We need the gear that turns a rotary table's platter: 90 turns of the worm to one of the platter, by hand, in oil. The worm is right-handed with one start, normal module 1.5, pressure angle 20°, 25 mm pitch diameter and 28 mm outside. Its axis is 80.12 mm from the platter's and 26.5 mm behind the platter's underside. The gear seats 19.5 mm behind that underside, against a 124 mm skirt. There a 94 mm spigot, 5 mm long, centres it, and six M6 threads lie on a 110 mm circle. A fixed 76 mm hub passes through the middle; the housing leaves 155 mm across, and its floor is 17.5 mm behind the seat. The platter sees up to 60 Nm. Backlash should be about 0.02 mm. Our hobbers cut spur and helical gears only. 1,500 a year.

At 60 Nm the teeth carry 60 / 0.0676 = 890 N. A plain helical gear would touch this worm at a point, so I give the 14 mm wide rim a throat of 11 mm radius about the worm's axis, and the teeth bear along lines. Ductile iron GJS-600 is strong enough for a slow, oiled mesh.

A hob for a throated wheel must feed radially, which our machines don't do. The 90 gaps are therefore milled on five axes, each following the flank that the worm generates. It is slow work, and a supplier with a radial-feed hobber would be worth finding.

The outside is 140 mm. The bore is 94 mm, for a transition fit on the spigot, because run-out here becomes indexing error. Six screw heads sink 7 mm into the rear face, clear of the housing's floor. Between their counterbores and the tooth roots about 5 mm of iron remains.

The model, in CadQuery:

```python
"""Worm wheel. Throated: the teeth wrap round the worm and bear on it along a line.

Z counts from the rear face toward the platter; the seat against the skirt is at Z = 14.
"""

from math import asin, atan2, cos, degrees, hypot, pi, radians, sin, sqrt, tan
import cadquery as cq

EDGE = 0.5
CLEAR = {4: 4.5, 6: 6.6, 10: 11}
SINK = {4: 7.5, 6: 11}
MODULE, TEETH, PRESSURE, BACKLASH, WORM_PD = 1.5, 90, 20, 0.02, 25
LEAD_ANGLE = asin(MODULE / WORM_PD)
LEAD, WHEEL_PD = pi * MODULE / cos(LEAD_ANGLE), TEETH * MODULE / cos(LEAD_ANGLE)
WORM_ROOT = WORM_PD - 2.5 * MODULE
THROAT_R = WORM_PD / 2 - MODULE
WHEEL_D = 140
CENTRES = (WHEEL_PD + WORM_PD) / 2
SPIGOT_D = 94
WHEEL_W = 14
WHEEL_PCD = 110
WHEEL_SCREWS = 6
WHEEL_SINK = 7


def polar(r, angle):
    return r * cos(radians(angle)), r * sin(radians(angle))


def circle_of(d, count):
    """Places on a bolt circle that straddles the X axis."""
    return [polar(d / 2, (k + 0.5) * 360 / count) for k in range(count)]


def step(d, z0, z1, c0=0, c1=0):
    """One diameter of a turned outline, with its chamfers (negative in a bore)."""
    return [(d - 2 * c0, z0)] * bool(c0) + [(d, z0 + abs(c0)), (d, z1 - abs(c1))] + [(d - 2 * c1, z1)] * bool(c1)


def turned(outside, inside):
    """Revolves what lies between two outlines of (diameter, z), both with z rising."""
    points = [(d / 2, z) for d, z in outside + inside[::-1]]
    return cq.Workplane("XZ").polyline(points).close().revolve(360, (0, 0, 0), (0, 1, 0))


def flank_point(depth, z, side):
    """A point that the worm's flank generates in a tooth gap centred on X: z from the wheel's middle, depth 0 at the rim and 1 at the root."""
    r = (1 - depth) * hypot(CENTRES - WHEEL_D / 2 - 0.1, z) + depth * (WORM_PD - WORM_ROOT / 2)
    reach = sqrt(r**2 - z**2)
    along = side * (LEAD - worm_gap(2 * r) + BACKLASH) / 2 + LEAD * asin(z / r) / (2 * pi)
    slope = side * tan(radians(PRESSURE)) * reach / r + LEAD * z / (2 * pi * r**2)
    touch = (reach - WORM_PD / 2) / slope  # here the flank's normal meets the pitch line
    x, y = CENTRES - reach, touch
    return polar(hypot(x, y), degrees(atan2(y, x) + 2 * (along - touch) / WHEEL_PD))


WHEEL = step(WHEEL_D, 0, WHEEL_W, EDGE, EDGE), step(SPIGOT_D, 0, WHEEL_W, -EDGE, -1)


def worm_gap(d):
    """Width of the worm's groove at a diameter."""
    return LEAD / 2 + (d - WORM_PD) * tan(radians(PRESSURE))


sections = []
for z in (k * (WHEEL_W + 1) / 6 for k in range(-3, 4)):
    left, right = [[flank_point(depth, z, side) for depth in (0, 0.5, 1)] for side in (-1, 1)]
    sections.append(
        cq.Workplane("XY", origin=(0, 0, WHEEL_W / 2 + z))
        .moveTo(*left[0])
        .threePointArc(left[1], left[2])
        .lineTo(*right[2])
        .threePointArc(right[1], right[0])
        .close()
        .val()
    )
gap = cq.Solid.makeLoft(sections)
gaps = (
    cq.Workplane("XY")
    .polarArray(0, 180 / TEETH, 360, TEETH)
    .eachpoint(lambda loc: gap.moved(loc))
)

throat = (
    cq.Workplane("XZ", origin=(0, 0, WHEEL_W / 2))
    .moveTo(CENTRES, 0)
    .circle(THROAT_R)
    .revolve(360, (0, 0, 0), (0, 1, 0))
)

underside = cq.Workplane(cq.Plane(origin=(0, 0, 0), xDir=(1, 0, 0), normal=(0, 0, -1)))
wheel = (
    turned(*WHEEL)
    .cut(throat)
    .cut(gaps)
    .copyWorkplane(underside)
    .pushPoints(circle_of(WHEEL_PCD, WHEEL_SCREWS))
    .cboreHole(CLEAR[6], SINK[6], WHEEL_SINK)
)

result = wheel
```
